A display box has a heavy glazed lid that opens backward on two hinges. The wall that carries them is wanted, 20,000 times a year. Its datum is the middle of the upper rim on the outer face.

- Overall length 350 mm; the lower edge lies 45 mm below the rim.
- Hinge leaves, 40 mm wide and 1.2 mm thick, lie on the outer face, centred 125 mm either side of the middle. They reach 18 mm down.
- Each leaf has two 2.8 mm holes, 13 mm either side of its centre and 8 mm below the rim.
- With the lid against its stop and pushed, the two hinges together pry at the wall with 1.4 N m.
- Side walls 9 mm thick meet the ends at 45 degrees.
- A 3 mm bottom panel lies level with the lower edge, its rear edge 4.4 mm inside the outer face.
- A fabric-covered liner lies on the inner face; no point may come through.
- Wooden appearance, indoors.

Prying by the hinges decides this wall. The leaves press at their lower edges, 10 mm below the holes, so four screws share 1.4 N m / 10 mm = 140 N, or 35 N each. Screws driven into the face of MDF should hold several times that, to be confirmed by test; screws in its edge would tend to split it.

I use 2.5 x 8 mm screws. Through a 1.2 mm leaf they enter 6.8 mm and stop 2.2 mm short of the liner. The pilots are 1.8 mm in diameter and 6.5 mm deep, at 112 and 138 mm either side of the middle. The outer ones are 37 mm from the corners.

The strip is 9 mm MDF with a printed, varnished grain, mitred at both ends so that no raw end shows. A rebate 3 mm high and 5 mm deep takes the bottom with 0.4 mm of play.

The model, in CadQuery:

```python
"""Back wall. The origin is the middle of the lower edge on the outer face, 45 mm below the datum on the rim; z runs up and y inward."""

from math import radians, tan
import cadquery as cq

LENGTH = 350
BASE_H = 45
WALL, EASE = 9, 0.4
BOTTOM_T = 3
REBATE = 5
POINT_ANGLE = 31
DRILL_POINT = tan(radians(POINT_ANGLE))
HINGE_X = 125
LEAF_HOLE_X = 13
LEAF_HOLE_Y = 8
PILOT_D = 1.8
PILOT_DEPTH = 6.5
PILOT_X = [hinge + hole for hinge in (-HINGE_X, HINGE_X) for hole in (-LEAF_HOLE_X, LEAF_HOLE_X)]


def drill(d, depth):
    """The hole that a twist drill leaves, from the origin down."""
    return (
        cq.Workplane("XZ")
        .polyline([(0, 0), (0, -depth - d / 2 * DRILL_POINT), (d / 2, -depth), (d / 2, 0)])
        .close()
        .revolve(360, (0, 0, 0), (0, 1, 0))
    )


WALL_SECTION = [(0, EASE), (EASE, 0), (WALL, 0), (WALL, BASE_H), (EASE, BASE_H), (0, BASE_H - EASE)]


def mitred(length, section, channel_z, channel_w, channel_depth):
    """A mitred strip with its outer face on y = 0 and a channel along its inner face."""
    outline = (
        cq.Workplane("XY")
        .polyline([
            (-length / 2, 0),
            (length / 2, 0),
            (length / 2 - WALL, WALL),
            (-length / 2 + WALL, WALL),
        ])
        .close()
        .extrude(BASE_H)
    )
    channel = (
        cq.Workplane("XY", origin=(0, WALL, channel_z))
        .box(length, 2 * channel_depth, channel_w, centered=(True, True, False))
    )
    return (
        cq.Workplane("YZ")
        .polyline(section)
        .close()
        .extrude(length / 2, both=True)
        .intersect(outline)
        .cut(channel)
    )


def wall(length):
    return mitred(length, WALL_SECTION, 0, BOTTOM_T, REBATE)


strip = wall(LENGTH)
z = BASE_H - LEAF_HOLE_Y

pilots = (
    cq.Workplane("XZ")
    .pushPoints([(x, z) for x in PILOT_X])
    .eachpoint(drill(PILOT_D, PILOT_DEPTH).val(), useLocalCoordinates=True)
)
back = strip.cut(pilots)

result = back
```
